- Carries a door handle's bush on the outside of a cabinet door, and gives the padlock its fixed hole. Outdoors; 400 a year.
- Datum: spindle axis, at the door's face.
- Door: 18.3 mm hole at the axis. Three 4.8 mm rivets: 28 mm above, 28 mm below, and 19.8 mm left and up.
- A gasket, 1.7 mm thick when pressed, lies against the door.
- Bush: 18 mm outside, pressed into this part. Its 24 mm flange rests 9.2 mm out from the door; its inner end reaches into the door's hole.
- The handle carries an eye that circles the axis at 49.5 mm and beyond, from 14 mm out. Latched, it hangs straight below the axis, with its hole 24 mm out. The handle's parts pass 41.5 mm out.
- Padlock shackle: 9.5 mm.
- A 200 N pull 100 mm from the axis tilts the bush with 20 N m. Twisting the locked handle as hard puts 20 / 0.05 = 400 N on the padlock.

Padlocks scrape paint off, so this plate is bare stainless 304, 2.5 mm thick. The turret pierces, embosses and parts it with shared tools, and the brake bends up the padlock tab.

The bush needs support at two places to resist the handle's tilt. A boss 5 mm high lifts its seat to 9.2 mm from the door, while the door's own hole steadies the other end. In a flat plate the two supports would be only 1.7 mm apart. The seat is reamed to 18 mm H7 for the press fit.

The rivet holes are 4.9 mm and lie clear of the boss, on flat metal that presses the gasket.

The tab stands 46 mm below the axis, just inside the eye's circle. It narrows from 34 to 22 mm, so where the eye passes, its corners keep about 1 mm clear. Its tip is 33.7 mm out, below the handle's parts. The 10.5 mm hole lines up with the eye at 24 mm.

The rivets' hold under the full pull is to be tested.

The part in CadQuery (millimetres):

```python
"""Handle plate: y is up, z out of the door. The origin is on the spindle axis at the plate's back, 1.7 mm out from the door's face."""

from math import cos, radians, sin
import cadquery as cq

PLATE_T, PLATE_R, PLATE_RISE, PLATE_DROP, PLATE_FOOT = 2.5, 26, 15, 46, 17
PLATE_TAB, PLATE_TAB_TIP = 32, 11
BOSS_D, BOSS_H = 30, 5
GASKET_SEATED = 1.7
RIVET_CIRCLE, RIVET_ANGLES, RIVET_HOLE = 28, (90, 135, 270), 4.9
PADLOCK_D, PADLOCK_OUT = 10.5, 24  # for a 3/8 in shackle
BUSH_D = 18


def toward(point, length, angle):
    return point[0] + length * cos(radians(angle)), point[1] + length * sin(radians(angle))


def rivet_places():
    return [toward((0, 0), RIVET_CIRCLE, angle) for angle in RIVET_ANGLES]


def emboss(z, d, h, t, hole):
    """Raises a pierced round boss with 45 degree walls from the sheet's face at this height."""
    boss = cq.Workplane(obj=cq.Solid.makeCone(d / 2 + h, d / 2, h)).faces(">Z").edges().fillet(t / 2)
    hollow = boss.translate((0, 0, -t)).union(cq.Workplane("XY").cylinder(2 * h, hole / 2))
    return boss.translate((0, 0, z)), hollow.translate((0, 0, z))


embossed = True

radius = 2 * PLATE_T
plate = (
    cq.Workplane("XY")
    .moveTo(PLATE_R, PLATE_RISE)
    .threePointArc((0, PLATE_RISE + PLATE_R), (-PLATE_R, PLATE_RISE))
    .lineTo(-PLATE_R, 0)
    .lineTo(-PLATE_FOOT, radius - PLATE_DROP)
    .lineTo(PLATE_FOOT, radius - PLATE_DROP)
    .lineTo(PLATE_R, 0)
    .close()
    .extrude(PLATE_T)
)
rivet_holes = cq.Workplane("XY").pushPoints(rivet_places()).circle(RIVET_HOLE / 2).extrude(PLATE_T)
plate = plate.cut(rivet_holes)

bend_centre = (radius - PLATE_DROP, radius)
bend = (
    cq.Workplane("YZ")
    .moveTo(radius - PLATE_DROP, 0)
    .threePointArc(toward(bend_centre, radius, 225), (-PLATE_DROP, radius))
    .lineTo(PLATE_T - PLATE_DROP, radius)
    .threePointArc(toward(bend_centre, radius - PLATE_T, 225), (radius - PLATE_DROP, PLATE_T))
    .close()
    .extrude(PLATE_FOOT, both=True)
)

# padlock tab
tab = (
    cq.Workplane("XZ")
    .workplane(offset=PLATE_DROP)
    .polyline([(-PLATE_FOOT, radius), (PLATE_FOOT, radius), (PLATE_TAB_TIP, PLATE_TAB), (-PLATE_TAB_TIP, PLATE_TAB)])
    .close()
    .moveTo(0, PADLOCK_OUT - GASKET_SEATED)
    .circle(PADLOCK_D / 2)
    .extrude(-PLATE_T)
)
plate = plate.union(bend).union(tab)

if embossed:
    boss, hollow = emboss(PLATE_T, BOSS_D, BOSS_H, PLATE_T, BUSH_D)
    plate = plate.union(boss).cut(hollow)

result = plate
```
